- The inner end of a drone's removable right wing. It locates the wing on the fuselage and carries its plug and latches.
- Datum: x outboard from the aircraft's centre, y forward, z up from the chord plane. The wing starts at x 125, with 1 mm of gap to the fuselage's stub; a foam core begins at x 170.
- Wing section at x 125: nose at y 105, chord 320, 30 above and 14.6 below the chord plane. Skins of 0.75 are glued on outside.
- Main spar: 24 diameter, at y -25, z 4, glued in. It takes the bending.
- Incidence pins: 6 diameter, 36 long, half in each side, at (y 72, z 5) and (y -119, z 1).
- Plug: flange 53 x 12.5, long side along y, centred at y -81, z 2.5; screws 47 apart. Its leads go on outboard.
- Two latches on top at y 33 and -141, each with screws at x 146 and 160. Each pulls up to 130 N inboard, against a bumper on the end face.
- 200 a year.

Sockets along the span, screw holes square to the curved upper side and a hollow between them would need several slides in a mould. At 200 a year I sinter the rib from PA12 in one piece, 45 mm long.

The end face is a 2.5 mm plate, since the bumpers press on it. The outer wall is 1.1 mm at its thinnest, on top behind the spar, and follows the skins' inside with a bond line. The outboard end is open, which lets the powder out and the plug's leads through.

The spar passes through a 24.3 mm bore in a boss, tied to the skins by an upright 3 mm web. The pins sit in 6.3 mm sockets, 18 mm deep and 191 mm apart; the wide spacing keeps their forces low when the wing twists. Spar bore and pin sockets have lead-ins.

Under each latch a raised pad comes up through the skin, so the latch bears on the rib and not on thin sheet. Its two 2.9 mm screws bite 8.5 mm deep: 130 / (2 x 2.9 x 8.5) = 2.6 MPa of bearing. The plug's flange is sunk by 1 mm.

The model, in CadQuery:

```python
"""Right root rib."""

import math
import cadquery as cq

GLUE = 0.15  # bond line
PLAY = 0.3  # on the diameter of a hole that something slides, turns or is glued in
LEAD_IN = 0.5
PILOT = 2.3
FLAP, WAIST, TRAIL = 50, 6.5, 1  # depth behind the hinge; half thickness there and at the trailing edge
WEDGE = (WAIST - TRAIL) / FLAP
ROOT_X, ROOT_FOIL = 125, (105, 270, 30, 14, WAIST, FLAP)  # a foil is nose, run, up, down, waist, tail
TIP_X, TIP_FOIL = 1650, (-8, 127, 16.5, 9, WAIST, FLAP)
SKIN = 0.75
RIB_INSET = SKIN + GLUE
SPAR_D = 24
SPAR_AT = (-25, 4)
HARNESS_AT = (-81, 2.5)
ROOT_RIB_L = 45
ROOT_PLATE = 2.5
DOWEL_D, DOWEL_L, DOWEL_AT = 6, 36, ((72, 5), (-119, 1))  # incidence pins
DSUB_FLANGE = (53, 12.5)
DSUB_PITCH = 47
DSUB_ANGLE = 80
DSUB_REAR = (41.3, 10.7, 5)
DSUB_PLAY = 0.7
DSUB_POWER, POWER_CUP = (9.3, 16.1), (5.5, 12)  # minus and plus of a motor, from the middle; their solder cups, and where these end behind the flange
LATCH_X, LATCH_Y, LATCH_HOLES = 138, (33, -141), (-8, -22)
LATCH_WINDOW, ROUTER_R = (37, 15), 3
LATCH_PILOT = 10


def rounded(width, length, radius):
    return cq.Sketch().rect(width, length).vertices().fillet(radius)


def curve(points):
    return cq.Edge.makeSpline(points, parameters=list(range(len(points))))


def lines(*points):
    return [cq.Edge.makeLine(a, b) for a, b in zip(points, points[1:])]


def foil_at(x):
    share = (x - ROOT_X) / (TIP_X - ROOT_X)
    return tuple(a + (b - a) * share for a, b in zip(ROOT_FOIL, TIP_FOIL))


def hollow(foil, wall):
    """The section of the room inside a printed wall."""
    nose, run, up, down, waist, _ = foil
    waist -= wall
    return nose - 3 * wall, run - 3 * wall, up - wall, down - wall, waist, max((waist - 0.6) / WEDGE, 1)


def foil_height(foil, half, u):
    """Distance of one side from the chord at u * u of the curved part: round at the nose, tangent to the wedge behind."""
    _, run, up, down, waist, _ = foil

    def shape(front, u):
        s, back = u * u, waist + (waist / 2 + WEDGE * run) / 3
        return u * (front * (1 - s) ** 2 * (1 + 2 * s) + 3 * back * s * s * (1 - s) + waist * s ** 3)

    crest = 0.6
    front = ((up if half > 0 else down) - shape(0, crest)) / (shape(1, crest) - shape(0, crest))
    return shape(front, u)


def foil_side(foil, x, half, inset=0):
    """One side from nose to trailing edge: points of the curve, then the end of the wedge."""
    nose, run, _, _, waist, tail = foil
    points = []
    for u in [k / 16 for k in range(17)]:
        slope = cq.Vector(0, 2 * u * run, (foil_height(foil, half, u + 1e-4) - foil_height(foil, half, u - 1e-4)) / 2e-4).normalized()
        points.append(cq.Vector(x, nose - u * u * run - inset * slope.z, half * max(foil_height(foil, half, u) - inset * slope.y, 0)))
    if inset > SKIN:
        tail = min(tail, (waist - inset - 0.8) / WEDGE)
    return [*points, cq.Vector(x, nose - run - tail, half * (waist - inset - WEDGE * tail))]


def foil_wire(foil, x, inset=0):
    upper, lower = foil_side(foil, x, 1, inset), foil_side(foil, x, -1, inset)
    return cq.Wire.assembleEdges([curve(upper[:-1]), *lines(upper[-2], upper[-1], lower[-1], lower[-2]), curve(lower[-2::-1])])


def panel(x0, x1, inset=0, wall=0):
    """A solid length of a wing, or with wall the room inside it."""
    sections = [foil_wire(hollow(foil_at(x), wall) if wall else foil_at(x), x, inset) for x in (x0, x1)]
    return cq.Workplane(obj=cq.Solid.makeLoft(sections, True))


def on_wing(x, y, lift=0):
    """A workplane on the wing's upper side, x pointing inboard."""
    foil = foil_at(x)
    nose, run = foil[:2]
    a, b, c = (cq.Vector(x, s, foil_height(foil, 1, math.sqrt((nose - s) / run))) for s in (y - 1, y, y + 1))
    normal = cq.Vector(1, 0, 0).cross(c - a).normalized()
    return cq.Workplane(cq.Plane(b + normal * lift, cq.Vector(-1, 0, 0), normal))


ROOT = cq.Workplane("YZ", origin=(ROOT_X, 0, 0))
LATCHES = [on_wing(LATCH_X, y, 0.3) for y in LATCH_Y]
LATCH_MID = sum(LATCH_HOLES) / 2 + 3


def dsub_shell(length, width):
    """The D of a shell, its long side down."""
    r = width / 4
    return (
        cq.Sketch()
        .trapezoid(length + 2 * r * (1 / math.tan(math.radians(DSUB_ANGLE / 2)) - 1), width, DSUB_ANGLE)
        .vertices()
        .fillet(r)
    )


def dsub_seat(part, depth, beyond=0.5):
    """For a D-sub whose flange is sunk by depth: a cut-out that goes beyond its rear shell, and a way on for the cups and their cores."""
    y, z = HARNESS_AT
    return (
        part.copyWorkplane(ROOT)
        .pushPoints([HARNESS_AT])
        .placeSketch(rounded(DSUB_FLANGE[0] + 0.8, DSUB_FLANGE[1] + 0.8, 1))
        .cutBlind(depth)
        .pushPoints([HARNESS_AT])
        .placeSketch(dsub_shell(DSUB_REAR[0] + DSUB_PLAY, DSUB_REAR[1] + DSUB_PLAY))
        .cutBlind(depth + DSUB_REAR[2] + beyond)
        .pushPoints([HARNESS_AT])
        .placeSketch(rounded(2 * DSUB_POWER[1] + POWER_CUP[0] + 2, POWER_CUP[0] + 2, 3))
        .cutBlind(depth + POWER_CUP[1] + 2)
        .pushPoints([(y - DSUB_PITCH / 2, z), (y + DSUB_PITCH / 2, z)])
        .circle(PILOT / 2)
        .cutBlind(depth + 12)
    )


def make_right_root_rib():
    """Carries the spar, the incidence pins, the plug and the latches"""
    x0, x1 = ROOT_X, ROOT_X + ROOT_RIB_L

    room = (
        panel(x0 + ROOT_PLATE, x1 + 1, wall=RIB_INSET + 1.3)
        .copyWorkplane(ROOT)
        .pushPoints([SPAR_AT])
        .circle((SPAR_D + 4) / 2)
        .cutBlind(30)
        .pushPoints([SPAR_AT])
        .rect(3, 60)
        .cutBlind(30)
        .pushPoints(DOWEL_AT)
        .circle((DOWEL_D + 6) / 2)
        .cutBlind(DOWEL_L / 2 + 2)
        .pushPoints([HARNESS_AT])
        .rect(DSUB_FLANGE[0] + 3, DSUB_FLANGE[1] + 3)
        .cutBlind(11)
    )
    for latch in LATCHES:
        room = room.copyWorkplane(latch).pushPoints([(LATCH_MID, 0)]).rect(60, 10).cutBlind(-LATCH_PILOT - 1.5)

    part = panel(x0, x1, RIB_INSET)
    window = rounded(LATCH_WINDOW[0] - 1.5, LATCH_WINDOW[1] - 1.5, ROUTER_R)
    for latch in LATCHES:
        part = part.copyWorkplane(latch).pushPoints([(LATCH_MID, 0)]).placeSketch(window).extrude(-3)

    part = (
        part.cut(room)
        .copyWorkplane(ROOT)
        .pushPoints([SPAR_AT])
        .circle((SPAR_D + PLAY) / 2)
        .cutBlind(ROOT_RIB_L + 1)
        .pushPoints(DOWEL_AT)
        .circle((DOWEL_D + PLAY) / 2)
        .cutBlind(DOWEL_L / 2)
        .faces("<X")
        .edges("%CIRCLE")
        .chamfer(LEAD_IN - 0.1)
    )
    part = dsub_seat(part, 1)
    for latch in LATCHES:
        part = part.copyWorkplane(latch).pushPoints([(x, 0) for x in LATCH_HOLES]).circle(PILOT / 2).cutBlind(-LATCH_PILOT)
    return part


result = make_right_root_rib()
```
